A tall green corner cover needs something to hang on. Two 80 x 80 frame links end in free air, one above the other; their end faces are the datum plane. Heights are from the floor, depths from the links' front face.

Usable M8 threads in the ends: depth 20 at 1,045 and 1,890, depth 60 at 1,085 and 1,930. The cover slips on from outside. Its inner faces are at depths -18 and 138, and it runs from 82 to 2,068. A cap is welded on its top, with its underside at 2,068. Through each face come four 4.2 mm tapping screws, 18 out from the datum plane, at 325, 825, 1,325 and 1,825.

A leg, 80 x 80 and 210 high, stands below the links, just outside the datum plane at depths 0 to 80, and must stay clear. The cover weighs about 4 kg, and people lean on it. Four a year; sheets this long are deburred by hand.

The links give fixings in one plane and the cover needs them on two faces at right angles, so the natural shape is a channel. I fold it from 2 mm 5052: a web 155 wide, 1 less than the space between the cover's faces, and two flanges 28 deep.

It hangs from 2,067 and stops at 212, 2 above the leg, which makes it 1,855 long. The lowest cover screws at 325 still find metal.

The cover has to slip on freely. A web of 156 would leave no gap between the cover's faces, and about 0.08 of powder on each of the four faces that meet would make it 0.3 too wide. At 155 it is 0.5 less on each side, of which about 0.3 stays free under the powder. The upper end lies 1 below the cover's cap, which it would touch at 2,068.

Four 9 mm holes in the web take M8 screws into the links. They are reached from outside before the cover goes on. Each flange has four 3.3 mm pilot holes, 18 out, in which the tapping screws cut their own thread; that saves nuts behind a closed cover.

The blank is laser cut, deburred by hand while flat, folded twice and powder coated green. Two plain bends need no special tool.

CAD program (FreeCAD, mm):

```python
"""Column back left. It hangs head down and ends above the corner leg.
x runs out from the datum plane, y is the depth, and z runs down from the height 2,068."""

import FreeCAD as App
import Part
from FreeCAD import Vector

LEFT = (-1, 0, 0)
SIDES = (-1, 1)
CLEAR = {3: 3.4, 4: 4.5, 5: 5.5, 6: 6.6, 8: 9, 10: 11}
TAPPING_PILOT = 3.3
EDGE_BREAK = 0.3  # on cut edges
GRID = 40
Y_FRONT = 40
Z_TOP = 1950
Z_BASE, Z_SERVICE = 170, 1065
Z_ROOF = Z_TOP - GRID
SHEET_T, SHEET_R = 2, 2
COLUMN_Y = (-20, 140)
COLUMN_FLANGE = 28
COLUMN_PLAY, COLUMN_HEADROOM = 0.5, 1  # on each side and under the cap, so that the powder-coated cover slips on
Z_COLUMN = (82, 2068)
COLUMN_SCREW_U, COLUMN_SCREW_Z = 18, (325, 825, 1325, 1825)
LEFT_COLUMN_BOLTS = [(Y_FRONT + s * GRID / 2, z + s * GRID / 2) for s in SIDES for z in (Z_SERVICE, Z_ROOF)]


def holes(points, face, d, depth):
    """Holes that go in at points, on a face that looks along `face`."""
    return [Part.makeCylinder(d / 2, depth, Vector(*p), Vector(*face) * -1) for p in points]


def block(x, y0, y1, r):
    """A block as long as the column, with its two upright edges at x rounded."""
    box = Part.makeBox(COLUMN_FLANGE, y1 - y0, length, Vector(x, y0, COLUMN_HEADROOM))
    corners = [e for e in box.Edges if abs(e.Length - length) < 0.01 and abs(e.CenterOfMass.x - x) < 0.01]
    return box.makeFillet(r, corners)


def cut_edges(part, t=SHEET_T):
    """The edges along the outline of a folded sheet, on both of its faces."""
    edges = []
    for edge in part.Edges:
        c = edge.CenterOfMass
        on_end = min(abs(c.z - COLUMN_HEADROOM), abs(c.z - COLUMN_HEADROOM - length)) < 0.01
        on_flange = abs(c.x - COLUMN_FLANGE) < 0.01
        if (on_end or on_flange) and abs(edge.Length - t) > 0.01:
            edges.append(edge)
    return edges


LEFT_BACK_Z = Z_BASE + GRID + 2


def column_screws(side, low, inset=0):
    """On the column's front (-1) or rear (1) face, counted up from the height low.
    The rows lie evenly about the cover's middle, so counted down from its top they are the same."""
    return [(COLUMN_SCREW_U, COLUMN_Y[side > 0] - side * inset, z - low) for z in COLUMN_SCREW_Z]


length = Z_COLUMN[1] - COLUMN_HEADROOM - LEFT_BACK_Z
bolts = [(y, Z_COLUMN[1] - z) for y, z in LEFT_COLUMN_BOLTS]

y0 = COLUMN_Y[0] + COLUMN_PLAY + SHEET_T
y1 = COLUMN_Y[1] - COLUMN_PLAY - SHEET_T
outside = block(0, y0, y1, SHEET_R + SHEET_T)
inside = block(SHEET_T, y0 + SHEET_T, y1 - SHEET_T, SHEET_R)
column = outside.cut(inside)
column = column.makeChamfer(EDGE_BREAK, cut_edges(column))

tools = holes([(0, y, z) for y, z in bolts], LEFT, CLEAR[8], SHEET_T)
for s in SIDES:
    tools += holes(column_screws(s, Z_COLUMN[0], SHEET_T + COLUMN_PLAY), (0, s, 0), TAPPING_PILOT, SHEET_T)

result = column.cut(tools)
Part.show(result)
```
